A water manifold is screwed to the side of a steel column. The column is a narrow box of 8 mm plate, 80 mm deep inside and with few openings, so nuts are hard to hold behind it. This part sits between the two and gives the screws their hold.
- Four M10 × 20 screws come through the manifold's 8 mm bracket. From the lower rear screw they lie at (0, 0), (0, 131), (139, 86) and (92, −74) mm, forward and up.
- The column has 11 mm holes behind them.
- Fire hoses snatch rearward with up to 10 kN, 58 mm outside the pad's face.
- The column is mild steel and gets painted with the pad on it.
- 80 a year.

The column's 8 mm plate is a short hold for M10, and a nut is hard to hold inside. A 10 mm plate welded on outside gives a thread one diameter long, and a 20 mm screw passes bracket and pad with 2 mm left over for the column's holes.

The load is modest for such a thread. The snatch makes 10 kN × 58 mm = 580 N m, which pulls the foremost screw with about 2.4 kN, and the four take 2.5 kN each in shear on average.

I use S235, which welds to the column without trouble. The outline simply follows the screws, about 17 to 18 mm outside their centres, except at the lower rear and upper front corners, which run on square and lengthen the weld. Corners are rounded by 10 mm so that the paint holds. The laser cuts outline and holes, and the threads are tapped before welding and masked from paint.

The part in OpenSCAD (millimetres):

```openscad
// Manifold pad. x points forward and z up; the lower rear screw lies at x = -250, z = 404, and the plate's middle at y = 0.

$fn = 96;

BRACKET_PAD_T = 10;
BRACKET = [[-268, 312], [-146, 312], [-93, 470], [-93, 553], [-268, 553]];
BRACKET_SCREWS = [[-250, 404], [-250, 535], [-111, 490], [-158, 330]];

t = BRACKET_PAD_T;
hole = 10;
corner_r = 10;

// A polygon with its outer corners rounded.
module outline(corners, r) {
    offset(r = r) offset(delta = -r) polygon(corners);
}

// Round holes, to be cut from a sketch.
module holes(d, centres) {
    for (c = centres) translate(c) circle(d = d);
}

module plate() {
    rotate([90, 0, 0])
        linear_extrude(height = t, center = true)
            difference() {
                outline(BRACKET, corner_r);
                holes(hole, BRACKET_SCREWS);
            }
}

plate();
```
